The joint under the rim of a heated water tank needs a seal against spilled water and steam at up to 100 °C.

Measured from the tank's centre, the stainless rim is 325 × 176 with 12 mm corners, and its edge curls down at a 3 mm radius. The tank's mouth is 302 × 152 with 42 mm corners, also rounded where it meets the rim. The rim lies over a flat plastic seat with an opening of 307 × 157. Four round spacers, 10 across at (±150, ±75), fix the gap at 3.3 mm, and an M4 stud pulls the rim down at each. Between them the thin rim must not be bowed upward. Yearly need: 3,000.

The gap is fixed at 3.3 mm and the rim is thin sheet, so the seal must be soft and take up unevenness. Closed-cell silicone sponge does both and stands the heat. At 5 mm free it is squeezed by 1.7 mm, or 34%.

A steel-rule die cuts the whole ring from sheet, so there is no joint to leak. The ring is 321 × 172 outside, which keeps it 2 mm inside the rim's edge. Its opening is 308 × 158, just clear of the edge of the plastic. That leaves a band 6.5 to 7 mm wide along the sides.

Four 11 mm holes pass the spacers with 0.5 mm all round. The narrowest web beside them is 5 mm, enough to cut and handle without tearing.

The part in build123d (millimetres):

```python
"""Gasket."""

from build123d import *

RIM_L = 325
RIM_W = 176
RIM_CORNER = 12
MOUTH_L = 302
MOUTH_W = 152
MOUTH_CORNER = 42
GASKET_T = 5
GASKET_LAND = 3
GASKET_INSET = 2
RIM_STUDS = [(x, y) for x in (-150, 150) for y in (-75, 75)]
SPACER_D = 10


def rounded(length, width, corner, out=0, **how):
    return RectangleRounded(length + 2 * out, width + 2 * out, corner + out, **how)


def holes(places, d):
    with Locations(*places):
        Circle(d / 2, mode=Mode.SUBTRACT)


# Closed-cell silicone sponge, drawn free; the four spacers set its squeeze
with BuildPart() as gasket:
    with BuildSketch():
        rounded(RIM_L, RIM_W, RIM_CORNER, -GASKET_INSET)
        rounded(MOUTH_L, MOUTH_W, MOUTH_CORNER, GASKET_LAND, mode=Mode.SUBTRACT)
        holes(RIM_STUDS, SPACER_D + 1)
    extrude(amount=GASKET_T)

result = gasket.part
```
